- Job: take a locking syringe and spread its liquid evenly over a filter disc, as the upper half of a throw-away filter housing.
- Heights are from the membrane's seat, z = 0.
- Syringe: ISO 80369-7 female lock. Mouth 4.270 to 4.315, 6% taper, 7.5 deep or more; right-hand two-start thread, lead 5, crest 7.73 to 7.83, root 6.73 at most. The syringe's jet points straight at the media.
- Media: 26.5 across, top at z = 0.35, filtering inside 25.0. The soft top layer, 0.2 thick, needs its edge held down outside that circle.
- Outlet half, PP: socket 26.7 across up to z = 1.2, flaring to 28.3 at its rim, z = 1.5; rim 29.9 outside. Permanent tight joint, no adhesive.
- A PP ring is moulded on later. It covers the rim, 30 across, up to z = 2.8, with a lip inward to 27.0. Its mould needs a flat from 26.2 outward.
- Loads: 6 bar inside, which is 336 N over the socket; 35 N pull on the thread.
- Water, alcohols, acetonitrile, 4 to 100 °C.
- 2,000,000 a year.

The tight joint without adhesive points to a weld, so I match the outlet half's PP and mould the part. The spigot is 27.0 across, 0.15 a side over the socket, with a lead-in; ultrasound melts that overlap until the flange stops on the rim. The spigot's end stands at z = 0.25 and pinches the soft layer by 0.1.

Inside the 25 circle the ribs stay 0.1 above the media, so liquid gets under them. Ten circular grooves and eight radial channels spread it. A cross of 0.7 bars in the port breaks the jet.

Level with the rim, the disc would be 2.1 thick where channels meet the outermost groove: 0.75 × 0.6 × 12.5² / 2.1² = 16 MPa, about half of PP's yield at 20 °C. At 100 °C PP yields at only about 10 MPa, and at half of that such a disc bears 6 × 5 / 16 = 1.9 bar. So inside the flat for the ring's mould the top face steps up by 1.7. The disc is then 3.8 thick at the same place: 0.75 × 0.6 × 12.5² / 3.8² = 4.9 MPa if its edge is held stiffly.

Under the ring the flange is only 1.3 thick, so the weld must share the bending at the edge. Should the edge turn like a hinge, the hot disc gives way only at 1.5 × 10 × 3.8² / 13.35² = 1.2 MPa, twice the 6 bar. The weld still needs a burst test at 100 °C. The outlet half's disc bears the same 6 bar through the media, so I ask its designer for 3.8 at the channels there too.

The hub is 6.6 across with a 7.8 thread. Two slides form the thread, one start each, and the starts end on flats at the slides' split.

CAD program (FreeCAD, mm):

```python
"""Inlet half."""

import FreeCAD as App
import Part
from FreeCAD import Vector
from math import radians, tan

MEDIA_R = 13.25
MEMBRANE_T, PREFILTER_T = 0.15, 0.2
STACK = MEMBRANE_T + PREFILTER_T
DISC_R = 15
TOP = 2.8
RIM_DRAFT = 0.05
RIM_R = 0.4
LAND_R = 13.1  # outside it the top face is flat, for the ring's mould to shut on
STEP_H, STEP_DRAFT = 1.7, 0.3  # inside the land the disc is thicker, to bear 6 bar at 100 C
CROWN = 0.3  # the inlet's face rises toward the axis
BLEND = 0.5  # at the foot of the hub
FIELD_R = 12.5  # 4.9 cm2
RIB_PITCH, INLET_RIBS = 1, 10
GROOVE_W, CHANNEL_W, CHANNELS = 0.6, 0.6, 8
GROOVE_DEEP, GROOVE_SLOPE, CHANNEL_DEEP, CHANNEL_SLOPE = 0.15, 45, 0.3, 25
HEADROOM = 0.1  # the inlet's ribs stand clear of the prefilter
BAR_W, BAR_H, BAR_SLOPE = 0.7, 1, 5  # cross in the inlet port
CEILING = STACK + HEADROOM
PINCH = 0.1  # of the prefilter's edge, by the end of the inlet's spigot
SOCKET_R, SOCKET_TOP = 13.35, 1.5  # centres the media and takes the spigot; the inlet's flange stops on its rim
SHEAR, SHEAR_LEAD = 0.15, 0.3  # ultrasonic shear joint: the spigot's interference a side, which melts, and its lead-in
CLAMP_R, CLAMP = FIELD_R + HEADROOM + PINCH, STACK - PINCH
TAPER = 0.06
MOUTH_D, MOUTH_R = 4.3, 0.2
HUB_D, HUB_H = 6.6, 7.5
THREAD_D, LEAD, STARTS = 7.8, 5, 2
CREST_W, FLANK, THREAD_TURN = 0.5, 30, 200
THREAD_DOWN = 1  # from the mouth to the middle of each start
THREAD_FLATS, FLAT_DRAFT = 6.5, 1  # across the flats on which the starts end, at the slides' split
HUB_TOP = TOP + STEP_H + CROWN + HUB_H
BLANK_TOP = HUB_TOP + 2  # the hub and its thread are drawn this high, then cut off at the mouth
PORT_TOP = CEILING + CHANNEL_DEEP + BAR_H
PORT_DRAFT = 0.05  # beside the cross the port opens toward the media
UPPER_RIM = (DISC_R - RIM_DRAFT, TOP)
INLET_EDGE = (DISC_R, SOCKET_TOP)
ORIGIN, AXIS = Vector(0, 0, 0), Vector(0, 0, 1)


def polygon(*points):
    """Face in the xz plane with these (x, z) corners."""
    corners = [Vector(x, 0, z) for x, z in points]
    return Part.Face(Part.makePolygon(corners + corners[:1]))


def trapezoid(x, z, width, height, slope):
    """Face in the xz plane, its base centred on (x, z), its sides leaning in by slope; a negative height hangs down."""
    base, end = width / 2, width / 2 - abs(height) * tan(radians(slope))
    return polygon((x - base, z), (x + base, z), (x + end, z + height), (x - end, z + height))


def circles(shape, point):
    """The shape's circular edges at this (r, z)."""
    r, z = point
    return [e for e in shape.Edges if isinstance(e.Curve, Part.Circle)
            and abs(e.Curve.Radius - r) < 1e-4 and abs(e.Curve.Center.z - z) < 1e-4]


def flow_field(ribs):
    """The passages of one half, above z = 0: circular grooves, a well at the port and radial channels."""
    outermost = FIELD_R - GROOVE_W / 2
    well_r = FIELD_R - ribs * RIB_PITCH
    well = polygon((0, 0), (well_r, 0), (well_r - CHANNEL_DEEP * tan(radians(CHANNEL_SLOPE)), CHANNEL_DEEP),
                   (0, CHANNEL_DEEP)).revolve(ORIGIN, AXIS, 360)
    passages = []
    for k in range(ribs):
        groove = trapezoid(outermost - k * RIB_PITCH, 0, GROOVE_W, GROOVE_DEEP, GROOVE_SLOPE)
        passages.append(groove.revolve(ORIGIN, AXIS, 360))
    channel = trapezoid(0, 0, CHANNEL_W, CHANNEL_DEEP, CHANNEL_SLOPE).extrude(Vector(0, outermost, 0))
    for k in range(CHANNELS):
        passages.append(channel.rotated(ORIGIN, AXIS, k * 360 / CHANNELS))
    return well.multiFuse(passages).removeSplitter()


def luer_thread():
    """One start: nearly half a right-hand turn on the +x side, which comes out of the mouth's face and runs out on two flats."""
    crest, root = THREAD_D / 2, (HUB_D + MOUTH_D) / 4
    foot = CREST_W / 2 + (crest - root) * tan(radians(FLANK))
    rise = LEAD * THREAD_TURN / 360
    start = HUB_TOP - THREAD_DOWN - rise / 2
    helix = Part.makeHelix(LEAD, rise, crest)
    helix.translate(Vector(0, 0, start))
    profile = polygon((root, start - foot), (crest, start - CREST_W / 2),
                      (crest, start + CREST_W / 2), (root, start + foot)).OuterWire
    thread = Part.Wire(helix.Edges).makePipeShell([profile], True, True)
    thread.rotate(ORIGIN, AXIS, -THREAD_TURN / 2)
    near = THREAD_FLATS / 2
    far = near - THREAD_D * tan(radians(FLAT_DRAFT))
    flats = Part.Face(Part.makePolygon([Vector(0, -near, 0), Vector(THREAD_D, -far, 0), Vector(THREAD_D, far, 0),
                                        Vector(0, near, 0), Vector(0, -near, 0)]))
    return thread.common(flats.extrude(Vector(0, 0, BLANK_TOP)))


port_r = (MOUTH_D - TAPER * (HUB_TOP - PORT_TOP)) / 2
blank_r = (MOUTH_D + TAPER * (BLANK_TOP - HUB_TOP)) / 2
hub_foot, mouth = (HUB_D / 2, TOP + STEP_H + CROWN), (MOUTH_D / 2, HUB_TOP)
section = polygon((port_r, PORT_TOP), (port_r + PORT_DRAFT, CEILING), (FIELD_R, CEILING), (CLAMP_R, CLAMP),
                  (MEDIA_R, CLAMP), (SOCKET_R + SHEAR, CLAMP + SHEAR_LEAD), (SOCKET_R + SHEAR, SOCKET_TOP),  # spigot
                  INLET_EDGE, UPPER_RIM, (LAND_R, TOP), (LAND_R - STEP_DRAFT, TOP + STEP_H),  # step
                  hub_foot, (HUB_D / 2, BLANK_TOP), (blank_r, BLANK_TOP))
half = section.revolve(ORIGIN, AXIS, 360)
half = half.makeFillet(RIM_R, circles(half, UPPER_RIM))
half = half.makeFillet(BLEND, circles(half, hub_foot))
half = half.cut(flow_field(INLET_RIBS).translated(Vector(0, 0, CEILING)))

# cross in the port
bar = trapezoid(0, PORT_TOP, BAR_W, -BAR_H, BAR_SLOPE).extrude(Vector(0, MOUTH_D, 0))
bar.translate(Vector(0, -MOUTH_D / 2, 0))
half = half.multiFuse([bar, bar.rotated(ORIGIN, AXIS, 90)]).removeSplitter()

thread = luer_thread()
half = half.multiFuse([thread.rotated(ORIGIN, AXIS, k * 360 / STARTS) for k in range(STARTS)])
half = half.cut(Part.makeCylinder(DISC_R, HUB_H, Vector(0, 0, HUB_TOP)))
half = half.makeFillet(MOUTH_R, circles(half, mouth))

result = half
Part.show(result)
```
